This gear ends the train that turns the rear cleaning roller of a floor robot, and is also the coupling from which the owner pulls the roller.

- Distances in mm from the gear case's outer face, into the case: floor 0 to 2, with a 9.2 hole; cover at 10.7. A fixed 2 mm pin reaches from the cover to 1.
- It meshes with a 16-tooth PA6 idler, module 0.7, 20°, its teeth shifted out by 0.15 module, at a centre distance of 15.05, in the layer from 2.2 to 6.6. The case wall leaves a radius of 10.4.
- The roller's end face lies 1.3 outside the case. Its socket will be cut to suit this gear and may be 5 deep. The roller comes out tilted by 7°.
- The front roller, with a hexagonal socket 6.1 across flats, must not fit.
- 0.11 N m in a jam; 1,300 rpm; 500,000 a year.

Teeth, journal and coupling are moulded as one piece in acetal, which runs well against the PA6 idler. A gate at the hub fills the teeth evenly.

The gear has 27 teeth, 4.4 mm wide. A jam puts 0.11 / 0.00945 = 11.6 N on them, or about 13 MPa at the root with a form factor of 0.3. One face is cored to a 2 mm web. A 5 mm hub reaches toward the cover and holds the gear endways with 0.2 mm at each side.

A 9 mm journal runs in the case's hole, and a 2.15 mm bore on the pin. Outside stands a square peg, 6 mm across flats. Its last 3.3 mm taper by 8°, more than the 7° of tilt, so the roller comes free. Even at its tip the square measures 7.2 mm over its corners. The hexagonal socket has only 7.0 mm, so the front roller can't go on.

The model, in CadQuery:

```python
"""Rear roller gear. Its axis is z; the gear case's outer face lies at z = 84, and +z points into the case."""

import math
import cadquery as cq

WALL = 2
DRAFT = 0.6  # degrees, on walls over 3 high, save the teeth, the bore on the pin and the peg's own taper
LEAD_IN = 0.3
PIN_D = 2
PIN_PLAY = 0.15
HEAD_X = 96.5
CASE_X = 84
HEAD_MODULE = 0.7
HEAD_TEETH = [(10, 38), (17, 27)]


def polar(r, angle):
    return r * math.cos(math.radians(angle)), r * math.sin(math.radians(angle))


def level(z):
    return cq.Workplane("XY", origin=(0, 0, z))


def lean(height):
    return height * math.tan(math.radians(DRAFT))


GEAR_SHIFT, BACKLASH = 0.3, 0.08  # in modules; each gear is thinned by BACKLASH


def gear(module, teeth, z0, z1, shift=0.0):
    pressure, pitch = math.radians(20), module * teeth / 2
    base, root, tip = pitch * math.cos(pressure), pitch - module * (1.25 - shift), pitch + module * (1 + shift)

    def involute(a):
        return math.tan(a) - a

    def half(r):
        return math.degrees((math.pi / 2 + 2 * shift * math.tan(pressure) - BACKLASH) / teeth + involute(pressure) - involute(math.acos(min(base / r, 1))))

    foot = max(base, root)
    mid = (foot + tip) / 2
    profile = level(z0)
    for k in range(teeth):
        angle = 360 * k / teeth
        start = polar(root, angle - half(foot))
        profile = profile.lineTo(*start) if k else profile.moveTo(*start)
        profile = (
            profile.lineTo(*polar(foot, angle - half(foot)))
            .threePointArc(polar(mid, angle - half(mid)), polar(tip, angle - half(tip)))
            .lineTo(*polar(tip, angle + half(tip)))
            .threePointArc(polar(mid, angle + half(mid)), polar(foot, angle + half(foot)))
            .lineTo(*polar(root, angle + half(foot)))
        )
    return profile.close().extrude(z1 - z0)


CASE_FLOOR, CASE_RIM = CASE_X + WALL, HEAD_X - 1.8
HEAD_A, HEAD_B = (CASE_FLOOR + 0.2, CASE_FLOOR + 4.6), (CASE_FLOOR + 5.3, CASE_RIM - 0.2)
PEG_X, PEG_NECK_X, JOURNAL_D, PEG_ACROSS = CASE_X - 5.6, CASE_X - 2.3, 9, 6
corners = 4

teeth = HEAD_TEETH[1][1]
hub_d = PIN_D + 3
rim_d = HEAD_MODULE * (teeth - 3.1) - 3
peg_d = PEG_ACROSS / math.cos(math.pi / corners)  # over the corners

# The wheel, cored from its free face down to a web
wheel = gear(HEAD_MODULE, teeth, *HEAD_A, shift=-GEAR_SHIFT)
core = level(HEAD_A[0] + WALL).circle(rim_d / 2).circle(hub_d / 2).extrude(HEAD_A[1] - HEAD_A[0] - WALL)
wheel = wheel.cut(core)

journal = level(CASE_X - 0.4).circle(JOURNAL_D / 2).extrude(HEAD_A[0] - CASE_X + 0.4)
neck = level(PEG_NECK_X).polygon(corners, peg_d).extrude(CASE_X - 0.4 - PEG_NECK_X)
peg = level(PEG_NECK_X).polygon(corners, peg_d).extrude(PEG_X - PEG_NECK_X, taper=8)  # tapered, so that the roller can be tilted out

# it ends 0.2 short of the cover and so keeps the gear in place
hub = level(HEAD_A[1]).circle(hub_d / 2).extrude(HEAD_B[1] - HEAD_A[1], taper=DRAFT)

bore_r = (PIN_D + PIN_PLAY) / 2
bore = (
    cq.Workplane("XZ")
    .polyline([
        (0, HEAD_B[1]),
        (bore_r + LEAD_IN, HEAD_B[1]),
        (bore_r, HEAD_B[1] - LEAD_IN),
        (bore_r, CASE_X),
        (bore_r - lean(CASE_X - PEG_X), PEG_X),  # drafted beyond the pin's end
        (0, PEG_X),
    ])
    .close()
    .revolve(360, (0, 0), (0, 1))
)

result = wheel.union(journal).union(neck).union(peg).union(hub).cut(bore)
```
